Until a servo motor is installed, its shaft end and key need cover against knocks and dirt; the fitter then pulls the cover off by hand and throws it away. Measured from the shaft's 15 mm shoulder, the 14 mm shaft runs 25 mm to its tip. Its key is 5 mm wide, stands 9 mm from the axis and lies between 1.25 and 23.75 mm. The cover must stay on in a carton without scratching the ground surface, and the motor's face lies 2 mm behind the shoulder. We need 50,000 a year.

A soft, cheap material that cannot mark a ground shaft settles on LDPE, moulded in one shot and stripped off a plain core.

The cap is 17 mm across and 30 mm long with a 1.1 mm wall. That leaves 3.9 mm of air beyond the shaft's tip, so a knock on the end meets plastic first. A hump, 10.7 mm from the axis outside, goes over the key with 0.35 mm to spare at its far end.

If the whole bore gripped, removal would depend on the shrinkage of each batch. Three round ribs grip instead. The core needs 0.6° of draft, which narrows the bore by 0.26 mm a side over 25 mm. I set the ribs so that they bite 0.3 mm at the tip and still 0.04 mm at the shoulder.

The model, in CadQuery:

```python
"""Transport cap. Z runs from its mouth to its closed end."""

from math import hypot, radians, sqrt, tan
import cadquery as cq

shaft_d, shaft_out, shaft_step_at = 14, 30, -5  # the tip is 30 and the shoulder 5 in front of the flange's mounting face, which lies 3 behind the motor's foremost face
guard_d, guard_length, guard_wall, guard_hump_w, guard_hump_r, guard_draft = 17, 30, 1.1, 7.8, 10.7, 0.6
guard_rib_r, guard_grip = 1.5, 0.3  # the grip at the shaft's tip


def lean(depth, angle):
    """How far a drafted wall moves over that depth."""
    return depth * tan(radians(angle))


def guard_outline(wall):
    r, x, top = guard_d / 2 - wall, guard_hump_w / 2 - wall, guard_hump_r - wall
    corner, root = 1.6 - wall, 0.5 + wall
    root_x = x + root  # the centre of the fillet between hump and circle
    root_y = sqrt((r + root) ** 2 - root_x**2)
    k = r / hypot(root_x, root_y)
    return (
        cq.Workplane("XY")
        .moveTo(x, root_y)
        .lineTo(x, top - corner)
        .tangentArcPoint((-corner, corner))
        .lineTo(corner - x, top)
        .tangentArcPoint((-corner, -corner))
        .lineTo(-x, root_y)
        .tangentArcPoint((-k * root_x, k * root_y), relative=False)
        .threePointArc((0, -r), (k * root_x, k * root_y))
        .tangentArcPoint((x, root_y), relative=False)
        .close()
    )


def guard_room():
    """The inside of the transport cap, with three ribs. For all their draft, they grip the shaft from its tip to its shoulder."""
    depth = guard_length - guard_wall
    ribs = (
        cq.Workplane("XY")
        .polarArray(shaft_d / 2 - guard_grip + lean(shaft_out + shaft_step_at, guard_draft) + guard_rib_r, 270, 360, 3)
        .circle(guard_rib_r)
        .extrude(depth, taper=-guard_draft)
    )
    return guard_outline(guard_wall).extrude(depth, taper=guard_draft).cut(ribs)


cap = (
    guard_outline(0)
    .extrude(guard_length, taper=guard_draft)
    .faces(">Z")
    .edges()
    .fillet(0.6)
    .cut(guard_room())
)

result = cap
```
